An energy chain runs under a robot's cross slide. When the robot climbs, the chain's weight pulls it backward, and its upper run needs something to lean on. Datum: the slide's screw axis, at this part's middle; x along, y toward the robot, z off the wall, in mm.

- Slide: flat back at y 31, with M4 threads at x ±5.5, z −35.5. A spine sticks out behind it above z −30.
- Chain: y −4.5 to 27.5. The upper run lies at z −63 to −46; the top of the moving lower run is at z −142.
- A drive module starts at y 45.
- Loose leads should be tied up here.
- The chain leans with a few newtons; a hand may grab the lower end with 100 N.
- Outdoors. 40 a year.

A flat strip does this: 21 mm wide, 4 mm thick, screwed to the slide's back by two M4 button screws. It lies at y 31 to 35, so the chain finds it after 3.5 mm and 10 mm stay free to the drive module.

It starts half a millimetre under the spine and ends at z −135, 72 mm below the upper run, so that run cannot slip back under it. The moving run passes 7 mm below the strip, which does not hold it.

The grab sets the material. 100 N at the lower end, 99.5 mm below the screws, bends the strip by 10 N m. Between the two screw holes and the edges 12 mm of width remain, 32 mm³, so 311 MPa. Ordinary 6061 would stay bent; 7075-T6, with a yield of about 500 MPa, springs back.

It is laser cut with no bends. Three 3.5 mm holes take cable ties, two beside the upper run and one near the end.

The part in CadQuery (millimetres):

```python
"""Cable hanger."""

import cadquery as cq

CLEARANCE = 4.5  # M4
BASE_REAR = 31
SPINE_HALF = 30
HANGER_T = 4
HANGER_W = 21
HANGER_BOTTOM = -135
HANGER_SCREWS = [(-5.5, -35.5), (5.5, -35.5)]

top = -SPINE_HALF - 0.5
rear = cq.Workplane("XZ", origin=(0, BASE_REAR, 0))

plate = (
    rear.center(0, (HANGER_BOTTOM + top) / 2)
    .rect(HANGER_W, top - HANGER_BOTTOM)
    .extrude(-HANGER_T)
    .edges("|Y")
    .fillet(1)
)

ties = [(0, HANGER_BOTTOM + 7), (-5, -62), (5, -62)]  # for cable ties
screw_holes = rear.pushPoints(HANGER_SCREWS).circle(CLEARANCE / 2).extrude(-HANGER_T)
tie_holes = rear.pushPoints(ties).circle(3.5 / 2).extrude(-HANGER_T)

result = plate.cut(screw_holes).cut(tie_holes)
```
